- The part holds a gearbox under a 15 mm carrier plate and lets its pinion be set against a rack.
- Datum: the gearbox's axis, and the carrier's underside, where the gearbox's face also lies.
- Gearbox: pilot 60 mm across and 3 long; four M6 threads, 13 deep, on a 70 mm circle.
- The pinion, 44 mm over its teeth, is already on the shaft when this part goes on from below.
- The carrier has a notch 84 mm wide, open to one side, in which the gearbox stands.
- Four slots in the carrier take M8 screws. They are 9 mm wide and 13 long, with their length toward the rack, and their middles lie 25 mm before and behind the axis and 60 mm to each side.
- Below: the rack's top passes 16 mm under the carrier. A guard hangs from two M6 screws, 10 mm behind the axis and 39 mm to each side.
- Adjustment: 2 mm toward or away from the rack, locked from above.
- Peak load: 3,420 N along the rack, 1,245 N away from it.
- 60 a year.

Backlash is set by sliding this plate, so it must locate the gearbox exactly and then hold by friction alone. It is milled from S235 and zinc-plated.

The plate is 84 x 150 x 12 mm. The length bridges the 84 mm notch with 33 mm of bearing on each side; the thickness leaves 4 mm above the rack. Four M8 threads at 50 x 120 mm take screws from above, through slots in the carrier. The peak loads add up to 3,640 N, and the force along the rack, 20 mm off the axis, also twists the plate with 68 N m. Together they put 1.1 kN on the worst-placed screw. At about 15 kN of preload and a friction of 0.12, each screw holds 1.8 kN.

The pilot's seat is bored 60 mm, 3.5 deep, so the 3 mm pilot never touches bottom. The through bore is 46 mm and passes the 44 mm pinion. The gearbox's screw heads are sunk from below, which leaves a flat face for the guard on its two M6 threads.

The model, in CadQuery:

```python
"""Drive plate. Its lower face is z = 0; its upper face, z = 12, lies on the carrier's underside. The rack is on the -X side."""

import cadquery as cq

CLEARANCE = {3: 3.4, 4: 4.5, 5: 5.5, 6: 6.6, 8: 9, 10: 11, 12: 14.5}
COUNTERBORE = {6: (11, 6.5), 8: (15, 9)}  # across, deep
LEAD_IN = 0.5
GEARBOX_PILOT = 60
GEARBOX_CIRCLE = 70
DRIVE_PLATE = (84, 150, 12)
DRIVE_BOLTS = (50, 120)
DRIVE_BORE, PILOT_DEPTH = 46, 3.5
GUARD_HOLES = [(10, -39), (10, 39)]

# Plate, with the drive bore and the gearbox pilot
part = (
    cq.Workplane("XY")
    .box(*DRIVE_PLATE, centered=(True, True, False))
    .edges("|Z")
    .fillet(6)
    .faces(">Z")
    .workplane(origin=(0, 0, 0))
    .cboreHole(DRIVE_BORE, GEARBOX_PILOT, PILOT_DEPTH)
    .faces(">Z")
    .edges(cq.selectors.RadiusNthSelector(-1))
    .chamfer(LEAD_IN)
)

# M8 drive bolts and M6 guard screws, tapped through
part = (
    part.faces(">Z")
    .workplane(origin=(0, 0, 0))
    .rarray(*DRIVE_BOLTS, 2, 2)
    .hole(8)
    .faces(">Z")
    .workplane(origin=(0, 0, 0))
    .pushPoints(GUARD_HOLES)
    .hole(6)
)

# M6 gearbox screws, sunk from below
result = (
    part.faces("<Z")
    .workplane(origin=(0, 0, 0))
    .polarArray(GEARBOX_CIRCLE / 2, 45, 360, 4)
    .cboreHole(CLEARANCE[6], *COUNTERBORE[6])
)
```
